Waste resist leaves a spin coater's lift-out bowl through a short tube, which plugs into a fixed socket each time the bowl is put back. Heights are measured down from the bowl's underside.

- Bowl: PP, with a seat 20.1 mm across and 4 mm deep in its underside. A 16 mm drain hole opens into the seat.
- Socket: a sliding ring with a 20.6 mm bore holds an O-ring for a 20 mm tube. The O-ring's middle is 27.5 mm down and its free bore is 19.4 mm.
- Above the O-ring, a funnel 26 mm wide guides the tube in. The tube may arrive 4 mm off the ring's centre.
- The socket's floor starts 38 mm down and must not be touched.
- The bowl is lowered and lifted by hand, without tools, after every cleaning.
- Photoresist, acetone, PGMEA and isopropanol run through by gravity.
- 150 a year.

The tube has to weld to a PP bowl and slip into an O-ring many times without cutting it. It is PP, 20 mm outside to suit the O-ring and 16 mm inside to continue the drain hole without a step.

It is 40 mm long. Of that, 4 mm sit in the bowl's seat and 36 mm hang below, at least 2 mm clear of the socket's floor, so the bowl can't rest on it.

The tip is turned down to 17 mm and widens to full size over 4 mm. At 17 mm it enters the O-ring's 19.4 mm bore freely, and the taper then opens the ring gradually; a square 20 mm end would catch on it. The small tip also helps it find the funnel: (26 - 17) / 2 = 4.5 mm of error is allowed, against 4 mm.

Full diameter starts 32 mm down, 4.5 mm beyond the O-ring's middle, so the seal always bears on the cylinder.

The part in FreeCAD (millimetres):

```python
"""Bowl spigot. Its z runs up from the tip, and the bowl's underside is at z = 36; BOWL_Z and SPIGOT_Z are the heights of underside and tip above the table."""

import FreeCAD as App
import Part
from FreeCAD import Vector

BOWL_Z = 290
BOWL_REBATE = 4
PIPE_D, PIPE_BORE = 20, 16  # PP pipe, DIN 8077
SPIGOT_Z = 254


def half_section(*points):
    """The outline of a turned piece, as (radius, z)."""
    outline = [Vector(r, 0, z) for r, z in points]
    return Part.Face(Part.makePolygon(outline + outline[:1]))


length = BOWL_Z + BOWL_REBATE - SPIGOT_Z

profile = half_section((PIPE_BORE / 2, 0), (PIPE_D / 2 - 1.5, 0), (PIPE_D / 2, 4), (PIPE_D / 2, length), (PIPE_BORE / 2, length))

result = profile.revolve(Vector(0, 0, 0), Vector(0, 0, 1), 360)
Part.show(result)
```
